Most of the electronics in a serving robot's base sit on one shelf, which is loaded on the bench and lifted in whole. Positions are (x, y) in mm, y aft from the drive axle.

- Four posts under it, M6: (±188, −175) and (±135, 96).
- Power board, M3: (−78 ± 65, −132 ± 43). Control board, M3: (−75 ± 53, 12 ± 35). Both need air beneath.
- Computer, M4: (88 ± 65, −130 ± 28). Contactor, M4: (3.5, 25) and (60.5, 45). Amplifier, M4: (65.5, 0) and (138.5, 20).
- Nine leads pass through at (11, −125) in a grommet for a 26 mm hole.

The furthest unit's foot reaches x = 161. Stay within x ±215 ahead of y = −120 and ±200 behind it, and between y = −205 and 112. The units and leads weigh about 2 kg. Nobody can reach the underside once it is in. Dry, some dust. 60 a year.

Nobody can hold a nut under the shelf, so every fixing has to stay in the sheet. It is a flat 3 mm S235 plate, laser-cut and zinc-plated, with holes for pressed-in parts: eight of 4.2 mm for the boards' M3 standoffs and eight of 5.4 mm for M4 clinch nuts. The posts get 6.6 mm clearance holes, and the leads one of 26 mm.

The front is 408 mm wide, to take in the posts at ±188. Behind them the plate narrows to 344 mm, as no unit reaches beyond 161 mm from the middle. The rear edge is at y = 108, inside the limit. Corners are rounded to 10 mm.

The plate weighs about 2.5 kg, so 45 N in all rests on posts at most 376 mm apart. As a beam 298 mm wide over that span it is stressed to 5 MPa and sags about 0.2 mm. It therefore needs no folded edges, and the job is one cut.

CAD program (build123d, mm):

```python
"""Shelf."""

from build123d import *

PLATE = 3
CLEAR = {2.5: 2.9, 3: 3.4, 4: 4.5, 5: 5.5, 6: 6.6, 8: 9}  # clearance holes
CLINCH = {4: (5.4, 7.9, 2), 5: (6.4, 8.7, 2)}  # self-clinching nuts: shank, body, height
STANDOFF = {3: 4.2, 4: 7.1}  # self-clinching standoffs: barrel


def grid(x, y):
    """The four corners of a pattern, from its half sizes."""
    return [(i * x, j * y) for j in (-1, 1) for i in (-1, 1)]


def mirrored(half):
    """A symmetric outline from its right half, listed upward."""
    return half + [(-x, y) for x, y in reversed(half)]


CROSS_Y = 96
WAY_HOLE = 26
SHELF = mirrored([(204, -190), (204, -160), (172, -128), (172, 108)])
SHELF_WAY = (11, -125)
PILLARS, REAR_PILLARS = [(-188, -175), (188, -175)], [(-135, CROSS_Y), (135, CROSS_Y)]
COMPUTER_AT = (88, -130)
COMPUTER_HOLES = grid(65, 28)
CONTACTOR_AT = (32, 35)
CONTACTOR_HOLES = [(-28.5, -10), (28.5, 10)]
AMPLIFIER_AT = (102, 10)
AMPLIFIER_HOLES = [(-36.5, -10), (36.5, 10)]
POWER_AT = (-78, -132)
POWER_HOLES = grid(65, 43)
CONTROL_AT = (-75, 12)
CONTROL_HOLES = grid(53, 35)
BOARD_POSTS = [(at[0] + x, at[1] + y) for at, holes in ((POWER_AT, POWER_HOLES), (CONTROL_AT, CONTROL_HOLES)) for x, y in holes]
UNIT_SCREWS = [(at[0] + x, at[1] + y) for at, holes in ((COMPUTER_AT, COMPUTER_HOLES), (CONTACTOR_AT, CONTACTOR_HOLES), (AMPLIFIER_AT, AMPLIFIER_HOLES)) for x, y in holes]


def prism(plane, corners, amount, mode=Mode.ADD, radius=0):
    with BuildSketch(plane) as sketch:
        Polygon(*corners, align=None)
        if radius:
            fillet(sketch.vertices(), radius)
    extrude(sketch.sketch, amount, dir=plane.z_dir, mode=mode)


def discs(plane, centres, d, amount, mode=Mode.ADD):
    with BuildSketch(plane) as sketch:
        with Locations(*centres):
            Circle(d / 2)
    extrude(sketch.sketch, amount, dir=plane.z_dir, mode=mode)


def holes(plane, centres, d, depth):
    discs(plane, centres, d, depth, Mode.SUBTRACT)


with BuildPart() as shelf:
    prism(Plane.XY, SHELF, PLATE, radius=10)
    holes(Plane.XY, PILLARS + REAR_PILLARS, CLEAR[6], PLATE)
    holes(Plane.XY, BOARD_POSTS, STANDOFF[3], PLATE)
    holes(Plane.XY, UNIT_SCREWS, CLINCH[4][0], PLATE)
    holes(Plane.XY, [SHELF_WAY], WAY_HOLE, PLATE)

result = shelf.part
```
